Two posts hold up a workstation's screen, and each needs a bracket at its foot to stop it rocking. The post is 40 mm square, with an 8 mm T-slot up its front face. It stands on a 16 mm deck. Under the deck, in line with the post and running forward, lies a frame rail with the same kind of slot. Both slots take M8 nuts anywhere along them.

Take the corner between the post's front face and the deck as datum. The worst load on one post is an 83 N pull forward or push back, 807 mm up. The deck itself shouldn't carry it. The bracket may be no wider than the post. It will be wiped down with alcohol. Forty a year.

The pull makes 83 N × 807 mm = 67 N m at the foot. I answer it with an angle whose legs are both 160 mm long, joined by a diagonal brace about 6 mm thick. It is milled from 6061 plate lying on its side, so one outline gives legs, brace and window; 10.5 mm inner radii suit a stout cutter.

Three M8 screws in each leg sit 30, 103 and 138 mm from the corner. Those in the foot go through the deck into the rail. If the bracket tips about its front edge, the screw nearest the post pulls hardest, at about 420 N.

That screw lies under the brace. The window is about 50 mm high there, so a 35 mm screw can be brought in from the side. The outer two stand clear of the brace.

The foot is 8 mm thick, the back 6 mm, and the width 38 mm, just inside the post.

The part in OpenSCAD (millimetres):

```openscad
// Gusset.

$fn = 96;

THICK_LUG = 6;
GUSSET_L = 160;
GUSSET_W = 38;
GUSSET_FOOT = 8;
GUSSET_BRACE = 92;
GUSSET_HOLES = [30, 103, 138];  // the first hole lies under the brace
CLEAR_8 = 9;
FILLET = 10.5;
eps = 0.01;

t = THICK_LUG;
foot = GUSSET_FOOT;
brace = GUSSET_BRACE;

module section() {
    difference() {
        // rounded where the brace meets the foot and the back
        offset(r = -FILLET) offset(delta = FILLET)
            polygon([[0, 0], [GUSSET_L, 0], [GUSSET_L, foot], [brace - 4, foot],
                     [t, brace], [t, GUSSET_L], [0, GUSSET_L]]);
        // window under the brace
        offset(r = FILLET) offset(delta = -FILLET)
            polygon([[t, foot], [brace - 13, foot], [t, brace - 9]]);
    }
}

// A hole up from z = 0 through a plate.
module drill(d, depth) {
    translate([0, 0, -eps])
        cylinder(d = d, h = depth + 2 * eps);
}

module gusset() {
    difference() {
        rotate([90, 0, 0])
            linear_extrude(height = GUSSET_W, center = true)
                section();
        for (v = GUSSET_HOLES) {
            translate([v, 0, 0])
                drill(CLEAR_8, foot);
            translate([0, 0, v])
                rotate([0, 90, 0])
                    drill(CLEAR_8, t);
        }
    }
}

gusset();
```
